- Front end of a servo motor: mounts it to the machine and carries the front shaft bearing.
- Datum: mounting face; rearward is positive. Angles anticlockwise from the right, seen from the front.
- Machine side: 55 mm square flange, 40 mm j6 spigot 2.5 mm high, four M5 screws on a 63 circle at 45°.
- Bearing 10 × 26 × 8 mm, front face level with the datum; no end play allowed. A 26 mm bore circlip, 1.2 mm thick, is available as backup.
- Motor body: starts at 5.5 mm, 50 mm square, 46 H7 bore. M3 tapped holes 25.5 mm out at 57° and every 90°; a 2 mm dowel stands out 2 mm, 25.5 mm out at 123°.
- Live coil heads begin at 12.3 mm; keep 3 mm away.
- Loads: 181 N radial and 80 N axial at the bearing, 2.8 Nm.
- Dust and splashes, IP64.
- 3,000 a year.

Flange, spigot and a cored ring in one piece suit die-casting in A380 at this volume. Both sides are then turned, so that spigot, bearing seat and rear pilot run true.

The flange is 5.5 mm thick. A 3.2 mm counterbore sinks the M3 heads below the mounting face and leaves 2.3 mm under them. The M3 holes' 12° offset leaves 2.4 mm between counterbore and M5 hole.

The seat is 26.02 mm, a slip fit for retaining compound, with a shoulder behind the bearing and a circlip groove in front. Bonding takes out the play that a circlip alone would leave.

The pilot is 45.95 mm and ends at 9.2 mm, 3.1 mm short of the coils. Its groove, 44.4 mm across, squeezes a 1 mm O-ring cord to 0.8 mm. The ring cored between hub and pilot keeps the casting from being one thick lump.

CAD program (CadQuery, mm):

```python
"""Front shield."""

from math import cos, radians, sin, tan
import cadquery as cq

LEAD_IN = 0.4
EDGE = 0.3
CLEARANCE = {2.5: 2.9, 3: 3.4}
DRILL_POINT = 140
FLANGE = 55
FLANGE_CORNER_D = 74
FLANGE_T = 5.5
SPIGOT_D = 40
SPIGOT_H = 2.5
MOUNT_PCD = 63
MOUNT_HOLE_D = 5.8
MOUNT_ANGLES = [45 + 90 * k for k in range(4)]
SCREW_ANGLES = [57 + 90 * k for k in range(4)]
FRONT_SCREW_R = 25.5
FRONT_SCREW_Y = 3.2
FRONT_CBORE_D = 6.2
SHIELD_END_Y = 9.2  # 3.1 clear of the coil heads
SHIELD_HUB_D = 30
SHIELD_RECESS_Y = 4
SHIELD_BORE_D = 22.5
BORE_D = 46
PILOT_D = BORE_D - 0.05  # H7/f7
PILOT_INSIDE_D = 42
ORING_GROOVE_D, ORING_GROOVE_W, ORING_LAND = 44.4, 1.4, 0.6
DOWEL_R, DOWEL_ANGLE = 25.5, 123
DOWEL_SLIP_D, DOWEL_SLIP_DEPTH = 2.1, 2.6
RECESS_DRAFT = 4
CAST_FILLET = 1
FRONT_BEARING = (10, 26, 8)  # 6000-2RS C3
FRONT_SEAT_D = FRONT_BEARING[1] + 0.02
BORE_CLIP_D = 27.2
BORE_GROOVE_W = 1.3


def polar(r, angle):
    return r * cos(radians(angle)), r * sin(radians(angle))


def slope(angle):
    return tan(radians(angle))


def turned(points):
    """A closed outline of (radius, length) points, revolved about Y."""
    return cq.Workplane("XY").polyline(points).close().revolve(360, (0, 0, 0), (0, 1, 0))


def cut_square(width, corner_d, thickness):
    """A square plate whose corners lie on a circle."""
    disc = cq.Workplane("XZ").circle(corner_d / 2).extrude(-thickness)
    return cq.Workplane("XZ").rect(width, width).extrude(-thickness).intersect(disc)


def blind_hole(d, depth):
    """A drilled hole with its point, going toward the shaft end from the origin."""
    return turned([(0, 0), (d / 2, 0), (d / 2, -depth), (0, -depth - d / 2 / slope(DRILL_POINT / 2))])


def shield_recess():
    """The cored ring between the front shield's hub and its pilot."""
    lean = (SHIELD_END_Y - SHIELD_RECESS_Y) * slope(RECESS_DRAFT)
    hub, rim = SHIELD_HUB_D / 2, PILOT_INSIDE_D / 2
    top = 2 * SHIELD_END_Y - SHIELD_RECESS_Y
    ring = turned([(hub + lean, SHIELD_RECESS_Y), (rim - lean, SHIELD_RECESS_Y), (rim + lean, top), (hub - lean, top)])
    return ring.faces("<Y").edges().fillet(CAST_FILLET)


seat, spigot, pilot, floor = FRONT_SEAT_D / 2, SPIGOT_D / 2, PILOT_D / 2, FRONT_BEARING[2]
groove = FLANGE_T + ORING_LAND

shield = cut_square(FLANGE, FLANGE_CORNER_D, FLANGE_T).faces("<Y").edges().chamfer(EDGE)
# Spigot
shield = shield.union(turned([(0, 0), (0, -SPIGOT_H), (spigot - LEAD_IN, -SPIGOT_H), (spigot, LEAD_IN - SPIGOT_H), (spigot, 0)]))
# Pilot with its O-ring groove
shield = shield.union(turned([(0, FLANGE_T), (pilot, FLANGE_T), (pilot, groove), (ORING_GROOVE_D / 2, groove), (ORING_GROOVE_D / 2, groove + ORING_GROOVE_W),
                              (pilot, groove + ORING_GROOVE_W), (pilot, SHIELD_END_Y - LEAD_IN), (pilot - LEAD_IN, SHIELD_END_Y), (0, SHIELD_END_Y)]))
shield = shield.cut(shield_recess())
# Bearing seat with its circlip groove and shoulder
shield = shield.cut(turned([(0, -SPIGOT_H), (seat + EDGE, -SPIGOT_H), (seat, EDGE - SPIGOT_H), (seat, -BORE_GROOVE_W), (BORE_CLIP_D / 2, -BORE_GROOVE_W), (BORE_CLIP_D / 2, 0),
                            (seat, 0), (seat, floor), (SHIELD_BORE_D / 2, floor), (SHIELD_BORE_D / 2, SHIELD_END_Y), (0, SHIELD_END_Y)]))
shield = (
    shield.copyWorkplane(cq.Workplane("XZ"))
    .pushPoints([polar(MOUNT_PCD / 2, a) for a in MOUNT_ANGLES])
    .hole(MOUNT_HOLE_D, FLANGE_T)
    .pushPoints([polar(FRONT_SCREW_R, a) for a in SCREW_ANGLES])
    .cboreHole(CLEARANCE[3], FRONT_CBORE_D, FRONT_SCREW_Y, FLANGE_T)
)
shield = (
    shield.edges("%CIRCLE")
    .filter(lambda e: abs(e.Center().y) < 0.01 and e.radius() < FRONT_CBORE_D)
    .chamfer(EDGE)
)
dowel_x, dowel_z = polar(DOWEL_R, DOWEL_ANGLE)
shield = shield.cut(blind_hole(DOWEL_SLIP_D, DOWEL_SLIP_DEPTH).translate((dowel_x, FLANGE_T, dowel_z)))

result = shield
```
